We need a lid for a fibre tray, removable by two fingers without tools. Take the datum at the middle of the tray's front edge, level with the wall tops on which the lid lies. Two sprung hooks stand at x ±78.5, 5.5 mm wide, between y 46.7 and 48.8; their barbs reach back to y 50 at z 0.25, and they must not be bent forward more than 1.5 mm. Three lugs 5.5 mm wide, at x 0 and ±111, reach forward from the rear wall (y 179.5) to y 176.7, undersides also at z 0.25. Hinge forks fill the rear corners beyond x ±138.5 and y 167.5. Corner blocks end at y 27.4 outside x ±135, inside side walls at x ±143.5. Plugs 22 mm apart, from x -114 to 128 along y 28.5, should not ride up. A 130 x 60 x 0.2 mm record label goes on top. UL94 V-0, indoors, 100,000 a year.

The hooks and lugs are already on the tray, so the lid only has to offer them ledges. It is a 1.5 mm injection moulding in V-0 ABS, notched round the hinge forks.

At the rear, three sunk tongues run 1.8 mm under the lugs. At the front, two windows have ledges starting at y 49, which the barbs lap by 1.0 mm. Both sets of ledges lie at z 0, leaving 0.25 mm of play. Each ledge forms through its own opening, so the mould needs no slides. A stop 1.2 mm in front of each hook protects it from a hard push, and still lets the barbs clear their 1.0 mm lap. Such a push also slides the lid forward by the 0.2 mm of play at its spurs, so the hook can bend 1.4 mm at most. With the stops at 1.4 mm and the spurs at 0.4 mm it could bend 1.8 mm, 0.3 mm too far.

Two spurs sit 0.2 mm behind the corner blocks. Without them only the sprung hooks would keep the lid from sliding forward out of the lugs.

A round-bottomed trough, 18 mm wide and 248 mm long, stiffens the sheet and dips 1.5 mm over the plugs. It runs from x -120 to x 128, the middle of the last plug; if it ended at x 120, that plug could rise 1.5 mm further than the rest. Its 1.5 mm end wall stops at x 129.5, clear of the corner block. The label sits in a panel 0.3 mm deep, below the surface.

The part in CadQuery (millimetres):

```python
"""Cover."""

import cadquery as cq

WALL, THIN, PLAY, FIT = 1.5, 1.2, 0.3, 0.1
DRAFT = 0.5
HALF = 145
DEPTH = 181
BLOCK_Y = 27.5  # at the corner blocks' feet; their draft brings it to 27.4 at the spurs
FORK_X = 141.7
FORK_W = 4
FORK_Y = 167.5
FORK_IN = FORK_X - FORK_W / 2 - THIN
HOOK_STOP_GAP = 1.1  # from the hooks' feet; their draft makes it 1.2 at the stops
HOOK_X, HOOK_Y, HOOK_W, HOOK_T = 78.5, 48.7, 5.5, 2.1
LUG_XS = (-111, 0, 111)
LUG_L = 2.8
COVER_Y, COVER_R = 6, 0.8
PANEL, PANEL_Y, PANEL_DEEP = (131, 120), 102.5, 0.3
SMALL_PANEL, SMALL_PANEL_AT = (51, 20.5), (98, 91)
DENTS, DENT_D, DENT_DEEP = (100.5, 90.5), 5.5, 0.4
TROUGH_L, TROUGH_W, TROUGH_Y, TROUGH_DEEP = 248, 18, 28.5, 1.6
TROUGH_X = 4  # the trough's middle; its right end reaches the last plug, at x 128
HOOK_POCKET, LUG_POCKET = (11, 7, 4.5), (12, 3.1, 2)  # width, length of the ledge, length of the opening
LUG_LAP, SPUR_X = 1.8, 137  # spurs behind the tray's corner blocks keep the cover from sliding out from under the lugs


def pair(x, y):
    """A place on the right and its mirror image on the left."""
    return [(x, y), (-x, y)]


def patches(places, way, start, end, width):
    """A rectangle at each place, from start to end along y (way 1) or against it (way -1)."""
    centres = [(x, y + way * (start + end) / 2) for x, y in places]
    return cq.Workplane("XY").pushPoints(centres).rect(width, end - start)


def trough(length, z, deep):
    """The cover's round-bottomed channel, which keeps the connectors down."""
    return (
        cq.Workplane("YZ", origin=(TROUGH_X, 0, 0))
        .moveTo(TROUGH_Y - TROUGH_W / 2, z)
        .threePointArc((TROUGH_Y, z - deep), (TROUGH_Y + TROUGH_W / 2, z))
        .close()
        .extrude(length / 2, both=True)
    )


hooks = pair(HOOK_X, HOOK_Y + PLAY)
lugs = [(x, DEPTH - WALL - LUG_L + LUG_LAP) for x in LUG_XS]
pockets = [(hooks, -1, HOOK_POCKET), (lugs, 1, LUG_POCKET)]

right = [
    (HALF, COVER_Y),
    (HALF, FORK_Y - PLAY),
    (FORK_IN - PLAY, FORK_Y - PLAY),
    (FORK_IN - PLAY, DEPTH - WALL - FIT),
]
left = [(-x, y) for x, y in reversed(right)]
plan = cq.Sketch().polygon([*right, *left, right[0]]).vertices().fillet(COVER_R)

cover = (
    cq.Workplane("XY")
    .placeSketch(plan)
    .extrude(WALL, taper=DRAFT)
    .union(trough(TROUGH_L + 2 * WALL, 0, WALL))
    .cut(trough(TROUGH_L, WALL, TROUGH_DEEP))
)

panels = (
    cq.Workplane("XY", origin=(0, 0, WALL - PANEL_DEEP))
    .pushPoints([(0, PANEL_Y)])
    .rect(*PANEL)
    .pushPoints(pair(*SMALL_PANEL_AT))
    .rect(*SMALL_PANEL)
    .extrude(PANEL_DEEP)
    .faces("<Z")
    .edges()
    .fillet(PANEL_DEEP / 2)
)
cover = cover.cut(panels)

dent = cq.Solid.makeCone(DENT_D / 3, DENT_D / 2, DENT_DEEP)
dents = (
    cq.Workplane("XY", origin=(0, PANEL_Y, WALL - PANEL_DEEP - DENT_DEEP))
    .rarray(*DENTS, 2, 2)
    .eachpoint(lambda loc: dent.moved(loc))
)
cover = cover.cut(dents)

for places, way, (width, ledge, opening) in pockets:  # sunk ledges, which lie under the tray's hooks and lugs
    cover = cover.union(patches(places, way, -ledge - THIN, 0, width + 2 * THIN).extrude(-WALL))
    cover = cover.cut(patches(places, way, -ledge, opening, width).extrude(WALL))

# the spurs and the hooks' stops
spur_end = HALF - WALL - PLAY
spurs = patches(pair((SPUR_X + spur_end) / 2, BLOCK_Y + FIT), 1, 0, THIN, spur_end - SPUR_X).extrude(-WALL)
stops = patches(hooks, -1, PLAY + HOOK_T + HOOK_STOP_GAP, HOOK_POCKET[2] + THIN, HOOK_W).extrude(-WALL)

result = cover.union(spurs).union(stops)
```
